A crossed roller bearing with a 50 mm bore must be clamped by its inner ring against a collar on the output flange of a joint actuator, against a thrust of 1,250 N. Behind the bearing the flange ends in 2 mm of M50 × 0.5 thread; the inner ring's face reaches out to Ø55, where seal and fixed outer ring begin, the fixed case leaves a Ø61 opening, and planet gears pass 2.25 mm behind the bearing's rear face. The part turns with the flange in grease, must be tightened from behind before the gears go in, and is needed 4,000 times a year.

Only 2.25 mm lies between bearing and gears, so this is a flat nut, 2 mm thick, turned from 303 stainless. That is enough thread: 1,250/(π × 50 × 2 × 0.5) = 8 MPa in shear, taking half the thread as solid.

The clamping face is flat out to Ø54.6, just inside the edge of the inner ring. From there it falls away by 0.5 mm to the rim, so the turning nut can't rub on the seal or the fixed ring.

There is no room for a hexagon or a hook spanner inside the Ø61 opening. Four Ø2 holes on Ø55 take a pin spanner from behind. They are blind, 1.2 mm deep, so the clamping face stays whole. The outside is Ø59, which leaves 1 mm of metal outside the holes and 1 mm of air to the case.

CAD program (CadQuery, mm):

```python
"""Lock ring. Clamps the output bearing's inner ring against the flange's collar."""

import cadquery as cq

BREAK = 0.3
LEAD_IN = 0.5
OUT_BORE = 50
SEAT_LIP_T = 2
COLLAR_D = 54.6
LOCK_D = 59
LOCK_T = SEAT_LIP_T
LOCK_PINS, LOCK_PIN_D, LOCK_PIN_DEPTH, LOCK_PIN_PCD = 4, 2, 1.2, 55  # holes for a pin spanner

LOCK_SECTION = [
    (OUT_BORE / 2, LOCK_T),
    (COLLAR_D / 2, LOCK_T),
    (LOCK_D / 2, LOCK_T - LEAD_IN),
    (LOCK_D / 2, BREAK),
    (LOCK_D / 2 - BREAK, 0),
    (OUT_BORE / 2, 0),
]

ring = cq.Workplane("XZ").polyline(LOCK_SECTION).close().revolve(360, (0, 0, 0), (0, 1, 0))

pin_holes = (
    cq.Workplane("XY")
    .polarArray(LOCK_PIN_PCD / 2, 0, 360, LOCK_PINS)
    .circle(LOCK_PIN_D / 2)
    .extrude(LOCK_PIN_DEPTH)
)

result = ring.cut(pin_holes)
```
